You have the belt-side half of a planer's rear handle; the other half meets it on the tool's middle plane. Positions are (x back, height above sole).

- Lugs 6 mm thick, centred on the middle plane: nylon with holes at (284, 126) and (309, 126), aluminium with holes at (424.5, 25) and (446.5, 25).
- The other half takes 3.9 mm tapping screws there and at (364, 132) and (438, 65.5).
- Switch 19.5 x 56 x 23 mm, leaning 25 degrees along the grip; its 16 mm wide trigger faces forward. A 7 mm lock button comes out your side at (387, 132.5).
- Capacitor 18 x 11 x 23 mm at (342, 132).
- Cord at height 47.5, leaving rearward in a 15 mm guard with a 3 mm flange at x 441.
- Motor leads go down through the other half, at (296.5, 120).
- Steel strip 12 x 1 mm over the top, with 3 mm hooks at (271, 121) and (408, 137).

Double insulated, 150 N on the handle. 12,000 a year.

Live leads inside and a hand outside call for an insulator that is also strong, so this is a moulding in flame-retardant glass-filled nylon with 2.5 mm walls.

The half is 16 mm wide, which makes a grip 32 mm wide and 37 to 40 mm deep, rounded at the front. It bridges from the nylon lug to the aluminium one, so the 150 N is shared between both ends. Six screws pass through 4.5 mm holes, with heads sunk 2.5 mm.

Ribs form cradles for switch and capacitor, so both are held once the halves close. Two more ribs trap the guard's flange. A partition at height 33 puts a second layer between the leads and the aluminium lug. The lock button has a 7.5 mm hole in a shallow dish.

A rebate lets the strip lie flush, and its hooks end in blind pockets, so that metal outside never meets the wiring. The half is gated at the back of its foot.

The model, in CadQuery:

```python
"""Handle left."""

import math
import cadquery as cq

SHELL = 2.5
HANDLE = [(268.5, 117.8, 2), (316, 119.3, 15), (326, 123, 15), (374, 123, 4), (416, 33, 10), (416, 16.5, 4), (454.5, 16.5, 4), (454.5, 44, 15), (402.5, 149.5, 14), (284.5, 149.5, 6)]
HANDLE_W, LUG_W, GRIP_ANGLE = 16, 3, 25  # half widths
GRIP = cq.Location((*HANDLE[3][:2], 0), (0, 0, 1), GRIP_ANGLE)  # x across the grip from its front, y up along it
FRONT_SCREWS, FOOT_SCREWS, GRIP_SCREWS = [(284, 126), (309, 126)], [(424.5, 25), (446.5, 25)], [(364, 132), (438, 65.5)]
BUTTON = (387, 132.5)
TRIGGER_SPAN = (86, 121.5)
TRIGGER_W = 8
SWITCH, SUPPRESSOR, SWITCH_W = (11.5, 31, -48, 8), (333, 351, 126.5, 137.5), 11.5  # in the grip, and in the bridge
STRIP_W, STRIP_T, HOOK = 6, 1, 3
CORD_D = 8
GUARD_D = 16
CORD_Z = 47.5
COLLAR_X = 441
LEAD_HOLE = (296.5, 8)
PARTITION_Z = 33  # second insulation between the leads and the frame's lug


def tan(degrees):
    return math.tan(math.radians(degrees))


def box(x0, x1, y0, y1, r=0):
    return [(x0, y0, r), (x1, y0, r), (x1, y1, r), (x0, y1, r)]


def moved(corners, inset):
    """Each corner as (point, way in, way out, radius) once the sides are moved in by inset: one number, or one a side."""
    points = [cq.Vector(x, y) for x, y, _ in corners]
    ways = [(b - a).normalized() for a, b in zip(points, points[1:] + points[:1])]
    insets = inset if isinstance(inset, list) else [inset] * len(corners)
    for k, (_, _, r) in enumerate(corners):
        a, b, before, after = ways[k - 1], ways[k], insets[k - 1], insets[k]
        turn = a.cross(b).z
        yield points[k] + (b * before - a * after) * (1 / turn), a, b, r and max(r - math.copysign(1, turn) * (before + after) / 2, 0.4 * r)


def outline(corners, inset=0, z=0):
    turns = []
    for p, a, b, r in moved(corners, inset):
        t = r * math.tan(a.getAngle(b) / 2)
        turns.append((p - a * t, a, p + b * t, r))
    edges = []
    for (start, way, end, r), following in zip(turns, turns[1:] + turns[:1]):
        if r:
            edges.append(cq.Edge.makeTangentArc(start, way, end))
        edges.append(cq.Edge.makeLine(end, following[0]))
    return cq.Wire.assembleEdges(edges).moved(cq.Location((0, 0, z)))


def lofted(corners, *levels, ruled=True):
    """A solid through the outline at each level (z, inset)."""
    return cq.Solid.makeLoft([outline(corners, inset, z) for z, inset in levels], ruled)


def block(corners, z0, z1, draft=1.5, inset=0):
    """The outline at z0, narrowing toward z1."""
    return lofted(corners, (z0, inset), (z1, inset + abs(z1 - z0) * tan(draft)))


def peg(at, d, z0, z1, draft):
    """A round boss or hole, d across at z0, narrowing toward z1."""
    h = abs(z1 - z0)
    return cq.Solid.makeCone(d / 2, d / 2 - h * tan(draft), h, cq.Vector(*at, z0), cq.Vector(0, 0, math.copysign(1, z1 - z0)))


def rib(a, b, t, tip, root, draft=1):
    """A rib from a to b, t thick at the height of its tip."""
    a, b = cq.Vector(a), cq.Vector(b)
    run = b - a
    place = cq.Location(a, cq.Vector(0, 0, 1), math.degrees(math.atan2(run.y, run.x)))
    return block(box(0, run.Length, -t / 2, t / 2), tip, root, -draft).moved(place)


def group(solids):
    """Several solids on one workplane."""
    return cq.Workplane().newObject(solids)


def grip_round(wall=0):
    """What rounds off the front of the grip."""
    cut = [(404, 37, 0), (HANDLE[4][0] - 1.9, 37, 0), (HANDLE[3][0], 122.5, 0), (360, 122.5, 0)]
    return lofted(cut, *((z - wall * 0.8, [-wall - z / 8, -wall * 0.7 - back, -wall - z / 30, 0]) for z, back in ((2, -0.6), (7, 1.3), (11, 4.2), (14.3, 8.5), (16.5, 13.5))), ruled=False)


def left_of(way):
    return cq.Vector(-way.y, way.x)


def strip_line():
    """The middle of the bright strip: hook, front, top, back, hook."""
    (back, up, _, _), (top, _, down, _) = list(moved(HANDLE, STRIP_T / 2))[-2:]
    start, end = top + down * 31, back - up * 13
    return [start + left_of(down) * HOOK, start, top, back, end, end + left_of(up) * HOOK]


handle_outside = (
    cq.Workplane(obj=block(HANDLE, 0, HANDLE_W))
    .faces(">Z").edges().fillet(3)
    .cut(grip_round())
    .cut(group([peg(p, 8, HANDLE_W - 2.5, HANDLE_W + 1, -3) for p in FRONT_SCREWS + FOOT_SCREWS + GRIP_SCREWS]))
    .cut(peg(BUTTON, 17.5, HANDLE_W, HANDLE_W - 3, 25))
)

screws = [(p, LUG_W) for p in FRONT_SCREWS + FOOT_SCREWS] + [(p, 0) for p in GRIP_SCREWS]
cradles, roof = [(GRIP, box(*SWITCH)), (cq.Location(), box(*SUPPRESSOR))], HANDLE_W - SHELL
points = strip_line()
hooks = [(bend, (tip - bend).normalized()) for tip, bend in (points[:2], points[:3:-1])]

solid = [peg(p, 8.4, z, HANDLE_W, -1) for p, z in screws]
solid += [block(cradle, TRIGGER_W + 0.7, HANDLE_W, -1, -2).cut(block(cradle, SWITCH_W, HANDLE_W, 1, 1.2)).moved(place) for place, cradle in cradles]
solid += [rib(bend, bend + way * (HOOK + 2.2), STRIP_T + 4.8, 0, HANDLE_W) for bend, way in hooks]  # 2 of wall all round the strip's hooks
solid += [rib((HANDLE[4][0] - 4, PARTITION_Z), (HANDLE[6][0], PARTITION_Z), 1.8, 0, HANDLE_W)]
solid += [rib((x, PARTITION_Z), (x, CORD_Z + 13), 1.8, 0, HANDLE_W) for x in (COLLAR_X - 1.3, COLLAR_X + 4.3)]
solid += [peg(p, 11.5, roof - 2.2, HANDLE_W, -2) for p, _ in screws] + [peg(BUTTON, 19, SWITCH_W, HANDLE_W, -10)]

room = (
    cq.Workplane(obj=block(HANDLE, 0, roof, 1.5, SHELL + 0.1))
    .cut(grip_round(SHELL))
    .cut(group(solid))
    .union(group([peg(p, 4.5, 0, roof, 0.6) for p, _ in screws]))
    .union(peg(BUTTON, 7.8, 0, HANDLE_W, 0.6))
    .union(group([block(cradle, SWITCH_W, 0, -1, -0.1).moved(place) for place, cradle in cradles]))
)

# openings for the trigger, the two lugs, the leads and the cord guard
trigger = block(box(365, 400, TRIGGER_SPAN[0] - 0.5, TRIGGER_SPAN[1] + 0.5), 0, TRIGGER_W + 0.3, 1).intersect(block(box(-5, SWITCH[0], -60, 5), 0, HANDLE_W, 1).moved(GRIP))
lugs = [block(box(a[0] - 5.3, b[0] + 5.3, a[1] - 12, a[1] + 3), 0, LUG_W + 0.5, 2).cut(peg(a, 8.4, LUG_W, 9, -1), peg(b, 8.4, LUG_W, 9, -1)) for a, b in (FRONT_SCREWS, FOOT_SCREWS)]
leads = block(box(LEAD_HOLE[0] - 5, LEAD_HOLE[0] + 5, 115, 125), 0, LEAD_HOLE[1] + 4, 1)
cord = [cq.Solid.makeCylinder(d / 2, length, cq.Vector(x, CORD_Z, 0), cq.Vector(1, 0, 0)) for d, x, length in ((CORD_D + 2, COLLAR_X - 4, 5), (GUARD_D - 1, COLLAR_X + 1, 20))]
room = room.union(group([trigger])).union(group(lugs)).union(leads).union(group(cord))

# rebate and blind pockets for the strip
span = [(p.x, p.y, 0) for p in (points[0], points[5], points[4] * 2 - points[5], cq.Vector(410, 160), cq.Vector(270, 160), points[1] * 2 - points[0])]
rebate = block(span, 0, STRIP_W + 0.1, 1).cut(block(HANDLE, 0, HANDLE_W, -1, STRIP_T + 0.12))
pockets = [rib(bend + way * (HOOK + 0.15), bend - way * HOOK, STRIP_T + 0.8, STRIP_W + 0.1, 0) for bend, way in hooks]
room = room.union(group([rebate])).union(group(pockets))

result = handle_outside.cut(room)
```
